Please design the plug that locks one robot module to the next. Children push it in at 45° and turn it square, either way.

Datum is the joint face. The socket is 16 mm wide and 3.2 mm deep. Its four lugs, 36° wide, stand at 45°, 135°, 225° and 315°, with an inner diameter of 13.5 mm and backs 1.4 mm deep. Dimples 1.7 mm wide and 0.47 mm deep lie at the same angles on a radius of 9.2 mm.

The housing closes round the plug in two halves. It has a 20.9 mm opening, then from 1.1 to 2.1 mm behind the face a hexagonal recess, 23.1 mm across flats. A 0.8 mm board lies 3.3 mm behind the face, with 1.9 mm holes 8.6 mm either side of centre. Its four contact pins, 1.5 mm thick, come through at -4.4, -1.9, 0.6 and 3.2 mm on the other axis, which runs through two corners of the hexagon.

A servo's 0.2 Nm must not unlock it. We need 60,000 a year.

The plug must slide, spring and hold, time and again. Acetal does all three, and moulding makes it in one piece.

A 13.2 mm neck passes between the socket's lugs. Four lugs of 15.7 mm diameter turn in behind them with 0.1 mm of play, and a ramp at each end lets them enter from either side.

Against turning, four detents 0.45 mm high drop into the dimples. Each stands on a curved leaf 1.5 mm thick, cut free on three sides, so the leaf bends and not the face. The holding torque needs a test.

Windows beside the neck let the mould reach under the lugs without slides. They also free the inner edges of the leaves.

A hexagonal flange, 23 mm across flats and 1 mm thick, keeps the plug from turning or pulling out of its housing. The neck is hollow, with a 1.1 mm end that has four 1.7 mm holes for the pins. Two 1.8 mm pegs pass through the board and are headed over by heat.

The part in CadQuery (millimetres):

```python
"""Plug, drawn with its pegs already headed over the board. With staked = False it is as moulded, with straight pegs."""

import math
import cadquery as cq

DRAFT = 0.6
LUG_ANGLES = (45, 135, 225, 315)
LUG_SPAN = 36
LUG_BACK = 1.4
NECK_D, NECK_BORE, NECK_H, PLUG_LUG_D = 13.2, 10.8, 2.75, 15.7
LUG_PLAY, LUG_RAMP = 0.1, (1, 0.4)
DETENT_AT, DETENT_D, DETENT_H, DETENT_DRAFT = 9.2, 1.6, 0.45, 30
LEAF_D, LEAF_T, LEAF_SLOT, LEAF_ROOM = 20.2, 1.5, 1, 21.4  # each detent stands on a leaf of 13 N/mm
LEAF_ROOT, LEAF_TIP, LEAF_GAP = 5, 51, 7  # degrees
PLUG_D, PLUG_T, PLUG_LIP, PLUG_FLATS = 20.8, 2.1, 1.1, 23
CONTACT_PITCH = 2.54
CONTACTS = [((k - 1.75) * CONTACT_PITCH, 0) for k in range(4)]  # a quarter pitch off centre, so that each pin meets its own contact ring in the socket
STAKE_D, STAKE_HEAD, STAKE_FOOT = 1.8, (2.8, 0.6), 3.2
PLUG_STAKES = [(0, -8.6), (0, 8.6)]
BOARD_T, BOARD_SEAT = 0.8, 3.3
ORIGIN = [(0, 0)]


def discs(d, z0, z1, at=ORIGIN, draft=0):
    """Round pieces from height z0 to z1; draft narrows them toward z1."""
    return cq.Workplane("XY", origin=(0, 0, z0)).pushPoints(at).circle(d / 2).extrude(z1 - z0, taper=draft)


def polar(r, angle):
    return r * math.cos(math.radians(angle)), r * math.sin(math.radians(angle))


def sectors(inner_d, outer_d, spans, z0, z1):
    """Pieces of a ring, each between two angles."""
    r0, r1 = inner_d / 2, outer_d / 2
    sketch = cq.Workplane("XY", origin=(0, 0, z0))
    for start, end in map(sorted, spans):
        middle = (start + end) / 2
        sketch = (
            sketch.moveTo(*polar(r0, start))
            .lineTo(*polar(r1, start))
            .threePointArc(polar(r1, middle), polar(r1, end))
            .lineTo(*polar(r0, end))
            .threePointArc(polar(r0, middle), polar(r0, start))
            .close()
        )
    return sketch.extrude(z1 - z0)


def lugs(inner_d, outer_d, z0, z1):
    """The four ring sectors of the twist lock."""
    return sectors(inner_d, outer_d, [(a - LUG_SPAN / 2, a + LUG_SPAN / 2) for a in LUG_ANGLES], z0, z1)


def leaf_sectors(inner_d, outer_d, end, z0, z1):
    """Four sectors in pairs, from the leaves' roots on the x axis to that angle."""
    spans = [(root + s * LEAF_ROOT, root + s * end) for root in (0, 180) for s in (-1, 1)]
    return sectors(inner_d, outer_d, spans, z0, z1)


def side_plane(angle):
    """An upright plane through the z axis that faces that way; its y is the piece's z."""
    return cq.Plane(origin=(0, 0, 0), xDir=(*polar(1, angle + 90), 0), normal=(*polar(1, angle), 0))


def stakes(at, root, seat, staked):
    """Feet for a board on the -z side, with pegs that are headed over it by heat."""
    head_d, head_h = STAKE_HEAD
    peg_end = -seat - BOARD_T - (0 if staked else head_h * (head_d / STAKE_D) ** 2)
    body = discs(STAKE_FOOT, -root, -seat, at).union(discs(STAKE_D, -seat, peg_end, at))
    if staked:
        body = body.union(discs(head_d, -seat - BOARD_T, -seat - BOARD_T - head_h, at))
    return body


def twist_neck():
    """The neck on a face on z = 0. Its lugs have a ramp at each end."""
    back, (run, lift) = LUG_BACK + LUG_PLAY, LUG_RAMP
    neck = lugs(NECK_D - 1, PLUG_LUG_D, back, NECK_H)
    for angle in LUG_ANGLES:
        for s in (-1, 1):
            ramp = (
                cq.Workplane(side_plane(angle + s * LUG_SPAN / 2))
                .polyline([(-s * run, back), (s * run, back), (s * run, back + 2 * lift)])
                .close()
                .extrude(PLUG_LUG_D)
            )
            neck = neck.cut(ramp)
    return neck.union(discs(NECK_D, 0, NECK_H)).faces(">Z").edges().chamfer(0.3)


def twist_plug(body):
    """Adds the twist lock to a body with its face on z = 0. The detents stand on leaves, and the mould reaches under each lug through a window."""
    for d, depth in ((LEAF_D + 2 * LEAF_SLOT, PLUG_LIP), (LEAF_ROOM, LEAF_T)):
        slots = leaf_sectors(PLUG_LUG_D, d, LEAF_TIP + LEAF_GAP, 0, -depth)
        body = body.cut(slots.cut(leaf_sectors(NECK_D, LEAF_D, LEAF_TIP, 0, -depth)))
    under_leaves = leaf_sectors(NECK_D - 0.1, LEAF_ROOM, LEAF_TIP + LEAF_GAP, -LEAF_T, -PLUG_T)
    lug_windows = leaf_sectors(NECK_D - 0.1, PLUG_LUG_D + 0.2, LUG_ANGLES[0] + LUG_SPAN / 2 + 1, 0, -PLUG_T)
    detents = discs(DETENT_D, 0, DETENT_H, [polar(DETENT_AT, a) for a in LUG_ANGLES], DETENT_DRAFT)
    return (
        body.cut(under_leaves)
        .cut(lug_windows)
        .union(twist_neck())
        .union(detents)
        .cut(discs(NECK_BORE, -PLUG_T, NECK_H - 1.1, draft=DRAFT))
        .cut(discs(1.7, 0, NECK_H, CONTACTS))
    )


staked = True

flange = (
    cq.Workplane("XY", origin=(0, 0, -PLUG_T))
    .polygon(6, PLUG_FLATS / math.cos(math.radians(30)))
    .extrude(PLUG_T - PLUG_LIP)
)
plug = twist_plug(discs(PLUG_D, 0, -PLUG_T).union(flange))
plug = plug.union(stakes(PLUG_STAKES, PLUG_T, BOARD_SEAT, staked))

result = plug
```
